- The hollow axle of a robot's knee. It turns with the shank and lets a cable through.
- Datum: outer face of the shank's inner cheek, Z 0, with Z pointing away from the knee; angles from the first of three M3 threads on 52 mm in that face.
- Cheeks: bored 40 mm, Z 0 to -8 and -53 to -64.
- Two needle bearings in the thigh run directly on the shaft: 40 mm inside, at Z -9.2 to -25.2 and -35.8 to -51.8.
- Load: 23 kN at the outer bearing, 11 kN the other way at the inner one.
- A flat lead, 6 × 2.5 mm, enters between the bearings. As the knee bends it swings from -65° to 65°.
- It leaves at the far end through a groove in the cheek, 9.5 wide and 5 deep, at 225° on a left leg and 135° on a right one.
- 100 a year, one design for both legs.

Needles that run straight on the shaft need a hard, ground surface, while the body should stay tough. So the shaft is turned from 16MnCr5 tube, case-hardened on the raceway and ground. The rest is nickel-plated.

The bore is 32 mm, which leaves a 4 mm wall. Between the bearings a window 11 mm long takes away almost half the tube. At the radius of the bore this gives the lead's edges 7° to spare at each end of the swing. This is the weakest section: about 140 N m on 700 mm³, in its weakest direction, is some 200 MPa, well within this steel.

A flange of 62 × 5 mm with three sunk M3 screws holds the shaft endways and keeps the window facing the lead. Only bearing friction tries to turn it.

The far end has two notches, 9.5 wide and 5 deep, one for each leg. One part number then serves both.

The part in CadQuery (millimetres):

```python
"""Knee shaft."""

import math
import cadquery as cq

RANGES = {"knee": (0, 130)}
THREADS = {3: (0.5, 3.4, 6, 5.5, 2.5)}
LEG_CABLE_WIDE = 8.5
CABLE_ROOM = 1


def polar(radius, angle, about=(0, 0)):
    return about[0] + radius * math.cos(math.radians(angle)), about[1] + radius * math.sin(math.radians(angle))


LUG_Y = (-23, 20)
KNEE_BEARING, KNEE_CABLE_WAY = (40, 47, 16), 290  # the cable enters the knee's shaft from the front, and leaves it at this angle from the shank's front, where the first M3 thread lies at 65
KNEE_WINDOW = (LUG_Y[0] + KNEE_BEARING[2], LUG_Y[1] - KNEE_BEARING[2])  # between the bearings
OUTER_CHEEK = (21, 32)
INNER_CHEEK = (-32, -24)
KNEE_BORE, KNEE_FLANGE, KNEE_FLANGE_THICK, KNEE_FLANGE_PCD = 32, 62, 5, 52
END = INNER_CHEEK[0] - OUTER_CHEEK[1]


def knee_shaft_profile():
    """From the inner cheek's face; the flange is the open ring on the inside of the knee. The needles run on it."""
    r, t = KNEE_BEARING[0] / 2 - 0.01, KNEE_FLANGE_THICK
    inside, outside = KNEE_BORE / 2, KNEE_FLANGE / 2
    return [
        (inside + 0.8, t - 2), (20, t - 2),
        (20, t - 0.5), (20.5, t),
        (outside - 0.8, t), (outside, t - 0.8),
        (outside, 0), (r, 0),
        (r, END + 0.8), (r - 0.8, END),
        (inside + 0.5, END), (inside, END + 0.5),
        (inside, t - 2.8),
    ]


shaft = cq.Workplane("XZ").polyline(knee_shaft_profile()).close().revolve(360, (0, 0), (0, 1))

shaft = (
    shaft.copyWorkplane(cq.Workplane("XY", origin=(0, 0, KNEE_FLANGE_THICK)))
    .polarArray(KNEE_FLANGE_PCD / 2, 0, 360, 3)
    .cboreHole(THREADS[3][1], THREADS[3][2], KNEE_FLANGE_THICK - 1.8)
)

# the cable's window: the knee's swing and the cable's width, with 7 degrees to spare each way
window = (
    cq.Workplane("XY")
    .box(23, 50, KNEE_WINDOW[1] - KNEE_WINDOW[0], centered=(False, True, False))
    .translate((2, 0, INNER_CHEEK[0] - KNEE_WINDOW[1]))
)
shaft = shaft.cut(window)

for way in (1, -1):  # the cable leaves by one of these notches, on either leg
    angle = way * (KNEE_CABLE_WAY - RANGES["knee"][1] / 2)
    wide = LEG_CABLE_WIDE + CABLE_ROOM
    notch = (
        cq.Workplane("XY", origin=(0, 0, END))
        .center(*polar(12.5, angle))
        .slot2D(25 + wide, wide, angle)
        .extrude(5)
    )
    shaft = shaft.cut(notch)

result = shaft
```
